A worm shaft's thrust bearing lies deep in a housing bore, and the threaded ring that secures it sits near the mouth. Something has to carry the ring's force across the gap. Measure from the bearing's outer face.

- Bearing: outer ring 13 mm outside, 7.9 mm inside. Only this ring may be loaded.
- Threaded ring: M15 x 1, with a 9.6 mm hole, its inner face at 13 mm. It is tightened with 2 N m, or roughly 670 N.
- Housing bore: 13 mm for the first 6 mm, 14 mm beyond.
- A 6.8 mm shaft end turns inside at 1,400 rpm.
- The bearing pushes toward the threaded ring with up to 215 N.
- Grease and dry air. Yearly need: 1,500.

The force only has to travel straight, so a plain sleeve does it: 13 mm long, 12.95 outside and 11 inside. I turn it from 42CrMo4 bar, face both ends and blacken it.

The outside slides in the 13 mm bore, which centres it. The 11 mm bore keeps the end face on the outer ring and leaves 2.1 mm around the turning shaft.

Chamfers of 0.3 mm ease it in and reduce the end face to between 11 and 12.35 mm diameter, or 25 mm². The clamping force presses there with 670 / 25 = 27 MPa, which is little for this steel. Both ends are alike, so it can't go in the wrong way round.

The part in OpenSCAD (millimetres):

```openscad
// Bearing holder. A plain sleeve that holds the thrust bearing's outer ring against the body's shoulder.

$fn = 96;

lead_in = 0.3;
thrust_bearing = [5, 13, 4, 7.6, 7.9];  // bore, outside, width, inner ring's outside, outer ring's bore; 215 N of thrust at most
worm_bearing_x = 14;
thrust_bearing_end = worm_bearing_x + thrust_bearing[2];
sleeve_d = thrust_bearing[1] - 0.05;
sleeve_bore = 11;
sleeve_end = 31;
sleeve_l = sleeve_end - thrust_bearing_end;

// A solid of revolution about z from corners [diameter, z].
module turned(profile) {
    rotate_extrude()
        polygon([for (p = profile) [p[0] / 2, p[1]]]);
}

end_d = sleeve_d - 2 * lead_in;

turned([
    [sleeve_bore, 0],
    [end_d, 0],
    [sleeve_d, lead_in],
    [sleeve_d, sleeve_l - lead_in],
    [end_d, sleeve_l],
    [sleeve_bore, sleeve_l]
]);
```
